- One of two uprights that hold a robot's shoulder drive on its turning disc.
- Datum: the shoulder axis and the drive's rear face; x points down, y backward.
- Drive: 57 mm across, with M2.5 screws on a 51 mm circle at 45° to x.
- Disc: its side is flush with the drive's rear face. It has M3 threads at x = 31.5, y = ±15, and 4 mm dowels at x = 32, y = ±8 that stand out 3 mm.
- A hollow steel stub, 20.04 mm across, is held on the axis and carries the arm's second bearing.
- A 5 mm pin at y = 24 stops the folded arm; the drive can press on it with 40 N m. It is 10 mm long: it ends 7.5 mm out from the datum face, and its tail stands 2.5 mm deep in a seat in the drive's rear cover, which backs it.
- This plate passes half of the drive's 40 N m peak into the disc.
- The arm's hub turns 5.5 mm from the datum face.
- 1,500 needed yearly, for indoor use.

With 5.5 mm of room, I use 5 mm aluminium plate, cut by laser and finished on the mill. The outline is a 58 mm disc round the drive with a foot 38 mm wide that reaches 36 mm below the axis.

The dowels pass the torque on. Half of 40 N m on pins 16 mm apart gives 20 / 0.016 = 1,250 N each. Less the chamfers of pin and hole, 2.3 mm of a 4 mm pin bears, so the pressure is 136 MPa, which 6061 stands. Their holes are reamed to 4.02 mm so the plate slips on, and they are blind.

The stub and the stop pin are pressed in, so their holes are reamed to 20 and 5 mm through the full thickness. On the pin, 40 / 0.024 = 1.7 kN is the worst push.

All screw heads sink into counterbores, 2.7 and 3 mm deep, to clear the turning arm.

The part in build123d (millimetres):

```python
"""Shoulder rear plate."""

import math
from collections import namedtuple
from build123d import *

SHOULDER_Z = 123
EDGE = 0.3
DOWEL_PLAY = 0.02
CLEAR = {2: 2.2, 2.5: 2.7, 3: 3.4, 4: 4.5, 5: 5.5}
TIE_R, TIE_ANGLES = 25.5, (45, 135, 225, 315)
DISC_Z = 87
PLATE_R = 29
PLATE_T = 5
PLATE_FOOT = 19
PLATE_SCREW_X = 15
PLATE_SCREW_Z = 91.5
PLATE_DOWEL_X, PLATE_DOWEL_Z, PLATE_DOWEL_OUT = 8, 91, 3            # they carry the shoulder drive's torque into the disc
PLATE_PIN_Z = 90
REST_PIN_D = 5
REST_PIN_R = 24
REST_PIN_AT = 90


def polar(r, degrees, about=(0, 0)):
    return about[0] + r * math.cos(math.radians(degrees)), about[1] + r * math.sin(math.radians(degrees))


def outline(points, radius=0, plane=Plane.XY, inset=0):
    """A polygon, drawn in by inset, with its corners rounded."""
    with BuildSketch() as sketch:
        Polygon(*points, align=None)
        if inset:
            offset(amount=-inset, kind=Kind.INTERSECTION)
        if radius:
            fillet(sketch.vertices(), radius)
    face = sketch.face()
    return plane * (face if face.normal_at().Z > 0 else -face)


def section(points):
    """The half section (r, z) of a round piece."""
    return outline(points, plane=Plane.XZ)


Bore = namedtuple("Bore", "at along d depth tap thread sink ream flat", defaults=(0, 0, 0, 0, False))
UP, DOWN = (0, 0, 1), (0, 0, -1)


def passing(at, along, d, length, sink=0):
    return Bore(at, along, d, length + 0.3 * d + 0.5, sink=sink)


def reamed(at, along, d, length, lead=EDGE):
    return Bore(at, along, round(d - (0.2 if d < 13 else 0.5), 1), length + 0.3 * d + 1.5, sink=lead and round(d + 2 * lead, 1), ream=d)


def counterbore(at, along, d, depth):
    return Bore(at, along, d, depth, flat=True)


def drill(bores):
    """Cuts the holes out of the piece that is being built."""
    tools = []
    for b in bores:
        r = (b.ream or b.d) / 2
        wall = [(b.tap / 2, b.thread), (r, b.thread)] if b.tap else []
        top = b.tap / 2 or r
        mouth = [(b.sink / 2, 0), (top, b.sink / 2 - top)] if b.sink else []
        start = b.sink / 2 or top
        profile = [(0, -1), (start, -1), *mouth, *wall, (r, b.depth - 0.6 * r * (not b.flat)), (0, b.depth)]
        tools.append(Plane(b.at, z_dir=b.along) * Solid.revolve(section(profile), 360, Axis.Z))
    add(tools, mode=Mode.SUBTRACT)


PLATE_FEET = [(SHOULDER_Z - PLATE_SCREW_Z, y) for y in (PLATE_SCREW_X, -PLATE_SCREW_X)]
PLATE_DOWELS = [(SHOULDER_Z - PLATE_DOWEL_Z, y) for y in (PLATE_DOWEL_X, -PLATE_DOWEL_X)]
PLATE_FOOT_HOLES = [*(b for p in PLATE_FEET for b in (counterbore((*p, PLATE_T), DOWN, 6, 3), passing((*p, 0), UP, CLEAR[3], PLATE_T))),
                    *(Bore((*p, 0), UP, 3.9, PLATE_DOWEL_OUT + 1, sink=4 + 2 * EDGE, ream=4 + DOWEL_PLAY, flat=True) for p in PLATE_DOWELS),
                    passing((SHOULDER_Z - PLATE_PIN_Z, 0, 0), UP, 2, PLATE_T)]
REAR_PLATE_HOLES = [*(b for a in TIE_ANGLES for p in [polar(TIE_R, a)]
                      for b in (counterbore((*p, PLATE_T), DOWN, 4.9, 2.7), passing((*p, 0), UP, CLEAR[2.5], PLATE_T))),
                    *PLATE_FOOT_HOLES, reamed((0, 0, 0), UP, 20, PLATE_T, lead=0),
                    reamed((*polar(REST_PIN_R, REST_PIN_AT), PLATE_T), DOWN, REST_PIN_D, PLATE_T)]
holes = REAR_PLATE_HOLES
bore = 0

with BuildPart() as part:
    with BuildSketch() as sketch:
        Circle(PLATE_R)
        Rectangle(SHOULDER_Z - DISC_Z, 2 * PLATE_FOOT, align=(Align.MIN, Align.CENTER))
        fillet([v for v in sketch.vertices() if 10 < v.X < PLATE_R], 6)
        if bore:
            Circle(bore, mode=Mode.SUBTRACT)
    extrude(amount=PLATE_T)
    drill(holes)

result = part.part
```
